The last cell of a 12 V starter battery needs a piece that gathers three positive plates and brings their 50 A up through the lid, at no more than 3 A/mm². Taking the centre of its underside as datum, the tabs (7 mm wide along y, 1 mm thick) enter 2 mm deep at x = 0 and ±4.57 mm, the outer ones leaning outward by 0.25°, in a cell 16.5 mm long; the opposite strap's centre line is 14 mm away. On an axis at x = 0.75, y = 1 mm follow a lid hole of 5.4 mm with a 7 mm funnel mouth (z = 5 to 6.3), an O-ring 5 x 1.5 mm in a 7.4 mm bore (to z = 8.2), and a terminal bush whose bore narrows from 5.1 mm at z = 11 to 4.8 mm at z = 20, where the top 3 mm are fused. One per battery makes 300,000 a year.

The bar, 16 x 10 x 4.2 mm, is cast onto the tabs. It leaves about 0.2 mm to the cell at each end and 4 mm to an equal strap opposite.

The post rises from it to z = 20 mm, level with the bush. It is cast pointing down in an open mould, so no parting seam crosses the O-ring's track. It starts 5.2 mm across and narrows by 1° a side, which lets it leave the mould and follows the bush's bore with about 0.07 mm of play a side. At the O-ring it is 5.1 mm, squeezing the cord by just under a quarter.

Where the fused length begins the post is 4.75 mm across, or 17.7 mm², and carries 2.8 A/mm². A 1 mm chamfer on the tip lets the funnel catch a post that stands 2 mm off.

The strap is cast in lead with 2% tin and weighs about 10 g. The listed brass CC754S does not suit this part: the battery is filled with sulphuric acid, which corrodes brass, and the dissolved copper harms the negative plates. The lead-tin alloy melts at about 320 °C and fuses with tabs and a bush of lead, but not with the copper listed for the grids or the brass listed for the terminal. Their designers are asked to change both to lead alloys.

CAD program (OpenSCAD, mm):

```openscad
// Positive post strap, cast in lead with 2% tin.

$fn = 96;

WALL = 2;
DRAFT = 1;
PLAY = 0.1;
CELLS = 6;
PITCH = 17.9;
DEEP_DRAFT = 0.5;
POSITIVES = 3;  // in each cell
NEGATIVES = 4;
PLATE_H = 52;
NEG_T = 1;
POS_GRID_T = 1;
NEG_TAPER = DEEP_DRAFT / NEGATIVES;  // on each face: 0.23 more paste at the top takes up the cell's draft
WINDOW_R = 0.5;
TAB_W = 7;
TAB_TOP = 60;
ROW_Y = 7;  // tabs and straps lie in two rows
MAT_T = 1;
POS_Z = WALL + MAT_T;  // the positives stand in the folds of their mats
STACK = 14;  // between the cell's ribs, at the floor
PLATE_PITCH = (STACK - NEG_T) / (2 * POSITIVES);
POS_AT = [1 - POSITIVES : 2 : POSITIVES - 1];  // places, from the stack's middle
STRAP_Z = 58;
STRAP_T = 4.2;
STRAP_W = 10;
CAST_DRAFT = 2;
STRAP_L = 16;  // runs 2.9 past the outer tabs
STRAP_R = 0.6;
POST_D = 5;
POST_Y = -6;
POST_TOP = 78;
POST_TIP = 1;
TERMINAL_X = 45.5;
eps = 0.01;

// A block with round corners, of this size at the bottom, that narrows toward the top.
module block(length, width, radius, height, taper = DRAFT) {
    hull()
        for (x = [-1, 1], y = [-1, 1])
            translate([x * (length / 2 - radius), y * (width / 2 - radius), 0])
                cylinder(h = height, r1 = radius, r2 = radius - height * tan(taper));
}

// A round pin, d across at z0, that narrows toward z1 and has a chamfer there.
module pin(d, z0, z1, tip, taper = DRAFT) {
    r_top = d / 2 - (z1 - z0) * tan(taper);
    rotate_extrude()
        polygon([
            [0, z0 - eps],
            [d / 2, z0 - eps],
            [d / 2, z0],
            [r_top + tip * sin(taper), z1 - tip * cos(taper)],
            [r_top - tip, z1],
            [0, z1]
        ]);
}

// The tab of a positive grid, drawn from the plate's foot.
module tab() {
    top = TAB_TOP - POS_Z;
    linear_extrude(POS_GRID_T, center = true)
        hull() {
            translate([ROW_Y - TAB_W / 2, PLATE_H])
                square([TAB_W, 1]);
            for (side = [-1, 1])
                translate([ROW_Y + side * (TAB_W / 2 - WINDOW_R), top - WINDOW_R])
                    circle(WINDOW_R);
        }
}

// Where a plate stands in its cell, its tab toward +y. The faces on both sides of each mat are parallel.
module plate_place(at, z) {
    translate([at * PLATE_PITCH, 0, z])
        rotate([0, at * NEG_TAPER, 0])
            rotate([90, 0, 90])
                children();
}

module tabs_under_strap() {
    translate([0, -ROW_Y, -STRAP_Z])
        for (at = POS_AT)
            plate_place(at, POS_Z) tab();
}

module strap_bar() {
    block(STRAP_L, STRAP_W, STRAP_R, STRAP_T, taper = CAST_DRAFT);
}

module post_strap(side) {
    strap_bar();
    translate([TERMINAL_X - (CELLS - 1) / 2 * PITCH, side * (POST_Y + ROW_Y), 0])
        pin(POST_D + 2 * PLAY, STRAP_T, POST_TOP - STRAP_Z, POST_TIP);  // the tip leads into the lid and the O-ring
}

difference() {
    post_strap(1);
    tabs_under_strap();
}
```
